- Job: close the lower end of a hollow spool, so that three stacked rings can turn on it without dropping off.
- Datum: the spool's axis and its end face, with x along the stroke.
- The spool is 29 mm across. Two bosses inside it, at y = 9.5 and -9.5, have pilot holes for 2.3 mm screws.
- The rings have a bore of 29.3 mm and an outside of 34 mm. They press down with up to 41 N together as the toy walks.
- In one of the toy's two spools a stem of 5.2 x 5.6 mm, with 1.4 mm chamfers along its four long edges, passes through. It is 0.9 mm off the axis in y and moves 10 mm each way in x.
- Push rods begin at a radius of 18.3 mm.
- The joint is greased, and any bending here is multiplied about four times at the toy's feet.
- Quantity: 200,000 a year.

Bending matters more than strength, because the feet multiply it. That decides for glass-filled nylon and a solid disc 2.6 mm thick.

The disc is 33 mm across. It reaches 1.85 mm under the lowest ring all round and stays 1.8 mm clear of the push rods.

The stem needs a slot of 26 x 8.2 mm, which leaves 0.4 mm at each end of its travel and at least as much beside it. The slot is centred, although the stem is not, so the cap can go on either way round. About 3.3 mm of material remains between the slot's corners and the rim.

Two 2.6 mm clearance holes take the screws, each of which carries about 20 N. The disc is flat and all its openings run through, so a two-plate mould makes it.

The model, in FreeCAD:

```python
"""Spool cap."""

import FreeCAD as App
import Part
from FreeCAD import Vector

CLEAR = 2.6
STRIDE = 5
FLANGE_D = 33
SPOOL_CAP_T = 2.6
SPOOL_SCREW = 9.5
STEM_X, STEM_Z, STEM_OFFSET = 2.6, 2.8, 0.9  # half sizes of the stem in x and in y, and its distance from the axis in y

cap = Part.makeCylinder(FLANGE_D / 2, SPOOL_CAP_T, Vector(0, 0, -SPOOL_CAP_T))
cap = cap.makeChamfer(0.3, [e for e in cap.Edges if e.CenterOfMass.z < -SPOOL_CAP_T + 0.01])

slot_x = 2 * STRIDE + STEM_X + 0.4
slot_y = STEM_Z + STEM_OFFSET + 0.4
stem_slot = Part.makeBox(2 * slot_x, 2 * slot_y, SPOOL_CAP_T, Vector(-slot_x, -slot_y, -SPOOL_CAP_T))
upright = [e for e in stem_slot.Edges if abs(e.CenterOfMass.z + SPOOL_CAP_T / 2) < 0.01]
stem_slot = stem_slot.makeFillet(2, upright)

holes = [Part.makeCylinder(CLEAR / 2, SPOOL_CAP_T, Vector(0, y, -SPOOL_CAP_T)) for y in (SPOOL_SCREW, -SPOOL_SCREW)]

cap = cap.cut(stem_slot)
for hole in holes:
    cap = cap.cut(hole)

result = cap
Part.show(result)
```
